A soft TPU socket is pushed over a rigid pipe inside a pool cleaner, and a bead in the socket sits in the pipe's groove. We need a ring that stops the bead from climbing out.

The socket has an outside groove right over the bead, 34.8 mm in diameter and 6 mm wide, between shoulders of 36.8 mm. The pipe's groove under it is 28.5 mm, and the free bead is 27.9 mm inside. Squeeze the TPU there by 10 to 15%; it will push back with about 0.4 MPa. The owner slides the ring on and off by hand, over the soft shoulder. The joined parts then go through a rigid 38.8 mm bore, ring included. It stays wet with pool water. One per cleaner, 30,000 a year.

The 38.8 mm bore caps the outside, and the squeeze fixes the inside. I make the ring 38 mm outside, which passes with 0.4 mm all round, and 34.6 mm inside.

Between ring and pipe the TPU then has 3.05 mm for its free 3.45 mm, a squeeze of 12%. The wall is 1.7 mm, so 0.4 MPa from inside gives a hoop stress of 0.4 × 17.3 / 1.7 = 4 MPa, which polypropylene carries. PP also takes no harm from pool water.

At 5.6 mm wide it drops into the 6 mm groove with 0.2 mm at each end. The edges are rounded by 0.4 mm so they do not cut the soft shoulder. Bore and outside both taper slightly from mid-width, where the injection mould parts.

The model, in CadQuery:

```python
"""Retaining ring. Keeps the socket's bead down in the pipe's groove"""

import cadquery as cq

RING_WIDTH = 6
RING_R = 19
RING_BORE_R = 17.3

section = (
    cq.Sketch()
    .polygon([
        (RING_BORE_R + 0.05, 0.2),
        (RING_R - 0.05, 0.2),
        (RING_R, RING_WIDTH / 2),
        (RING_R - 0.05, RING_WIDTH - 0.2),
        (RING_BORE_R + 0.05, RING_WIDTH - 0.2),
        (RING_BORE_R, RING_WIDTH / 2),
        (RING_BORE_R + 0.05, 0.2),
    ])
    .vertices("<Y or >Y")
    .fillet(0.4)
)

ring = cq.Workplane("XZ").placeSketch(section).revolve(360, (0, 0, 0), (0, 1, 0))

result = ring
```
